We need the foot of a bench welding positioner, two per machine, 1,200 a year. It carries one side plate of the frame and bolts to a steel bench. Measure from the foot's middle, with heights from its underside.

The side plate is welded on top at height 40 mm. Its footprint runs from 35 mm in front to 140 mm behind the middle and is 20 mm wide. Under each end a pad 40 mm wide, 49 mm long and 4.76 mm thick is welded, from 146 to 195 mm out. M10 bench screws pass through 11 mm holes in the pads, 182 mm either side of the middle, and must be reachable with a tool from above. The worst load is 500 N downward. Spatter and dust fall on it, and hands lift the machine by it.

The side plate fixes the height at 40 mm and the pads fix the length, so a standard 40 × 40 × 2.5 mm S235 tube, sawn to 390 mm, does the job and welds well. If 500 N stood mid-way between the pad centres, 341 mm apart, the moment would be 43 N m. On a section modulus of 4.2 cm³ that is about 10 MPa.

Both ends are mitred at 45 degrees. This leaves 310 mm of flat top, enough for the side plate, and opens the tube above the bench screws. Each 11 mm hole then goes through the lower wall only, 13 mm from the tip, and the screw bears on that wall and its pad rather than crushing the tube. The mitred edges are rounded 0.2 mm because hands lift there.

The part in FreeCAD (millimetres):

```python
"""Foot. The tube lies along y; the origin is at its middle, 20 mm above its underside."""

import FreeCAD as App
import Part
from FreeCAD import Vector

TUBE, TUBE_WALL, TUBE_R = 40, 2.5, 4
BRUSHED_MITRE = 0.2
FOOT_L = 390
ANCHOR_D = 11
ANCHOR_IN = 13


def rounded_bar(size, radius, length):
    bar = Part.makeBox(size, length, size, Vector(-size / 2, -length / 2, -size / 2))
    return bar.makeFillet(radius, [edge for edge in bar.Edges if edge.BoundBox.YLength > length / 2])


def square_tube(length):
    outside = rounded_bar(TUBE, TUBE_R, length)
    inside = rounded_bar(TUBE - 2 * TUBE_WALL, TUBE_R - TUBE_WALL, length)
    return outside.cut(inside)


FOOT_BORES = [Part.makeCylinder(ANCHOR_D / 2, TUBE_WALL + 0.5, Vector(0, side * (FOOT_L / 2 - ANCHOR_IN), -TUBE / 2)) for side in (-1, 1)]

toe, h = FOOT_L / 2, TUBE / 2
points = [Vector(-TUBE, y, z) for y, z in [(-toe, -h), (toe, -h), (toe - TUBE, h), (TUBE - toe, h)]]
outline = Part.Face(Part.makePolygon(points + points[:1]))
part = square_tube(FOOT_L).common(outline.extrude(Vector(2 * TUBE, 0, 0))).removeSplitter()
mitres = [face for face in part.Faces if len(face.Wires) > 1]
part = part.makeFillet(BRUSHED_MITRE, [edge for face in mitres for edge in face.Edges])
part = part.cut(FOOT_BORES)

result = part
Part.show(result)
```
